This part closes the lower end of a round vacuum gauge and passes the load on its case into the inlet tube, so that the sensor feels none of it.

Heights are from its outer face, towards the sensor:
- The inlet tube, 12.7 mm across, runs through on the axis.
- The case is a 0.5 mm steel shell, 38.1 mm outside and 37.1 inside, with its mouth at 1.1 mm. It goes on last, over a finished sensor and boards, and must be fixed for good without heat.
- A steel shield, 36.2 mm outside and 34.2 inside, stands at 4.5 mm.
- The sensor, 30 mm across, starts at 4.5 mm on the same axis and must not be touched.

The load is 100 N sideways, 75.5 mm up. It stays dry, at 0 to 80 °C. Quantity: 6,000 a year.

Three round neighbours have to sit true to one tube, so the base is a stepped ring turned from 304 bar. The steps, groove and bore are cut in one chucking.

A rim 38.1 mm across and 0.8 thick continues the case's outline and leaves a 0.3 mm seam below its mouth for tolerance. The case slides over a spigot of 36.95 mm, with 0.15 to spare. A round groove 0.3 deep, centred at 2.9 mm, lets the case be rolled in without heat or screws.

The spigot ends at 4.5 mm, where the shield stands. A further step, 34.1 mm across and 1.5 high, centres it for welding. Edges that lead into the case and shield have 0.3 mm chamfers.

Inside, a well 32 mm across leaves 1 mm round the sensor and 1.5 below it. The floor under the well is 3 mm thick, with a 12.85 mm hole, and is welded to the tube.

The model, in build123d:

```python
"""Base. The case is crimped on its spigot, and the shield stands on the step above."""

from build123d import *

SOCKET_D = 12.85
CASE_D = 38.1
CASE_T = 0.5
BASE_RIM = 0.8
BASE_H, BASE_FLOOR, BASE_WELL, SPIGOT_H, BASE_LEAD = 6, 3, 32, 4.5, 0.3
CRIMP_AT, CRIMP_R, CRIMP_DEEP = 2.9, 1.5, 0.3  # round groove in the base's spigot
SPIGOT_D = CASE_D - 2 * CASE_T - 0.15
CRIMP_RING = SPIGOT_D / 2 - CRIMP_DEEP + CRIMP_R
SHIELD_D = 36.2
SHIELD_T = 1
SHIELD_SEAT = SHIELD_D - 2 * SHIELD_T - 0.1
UP = (Align.CENTER, Align.CENTER, Align.MIN)

with BuildPart() as base:
    Cylinder(CASE_D / 2, BASE_RIM, align=UP)
    Cylinder(SPIGOT_D / 2, SPIGOT_H, align=UP)
    Cylinder(SHIELD_SEAT / 2, BASE_H, align=UP)
    rims = base.edges().filter_by(GeomType.CIRCLE).group_by(Axis.Z)
    chamfer([level.sort_by(SortBy.RADIUS)[-1] for level in (rims[0], rims[-2], rims[-1])], BASE_LEAD)
    with Locations((0, 0, CRIMP_AT)):
        Torus(CRIMP_RING, CRIMP_R, mode=Mode.SUBTRACT)
    with Locations((0, 0, BASE_H)):
        CounterBoreHole(SOCKET_D / 2, BASE_WELL / 2, BASE_H - BASE_FLOOR)

result = base.part
```
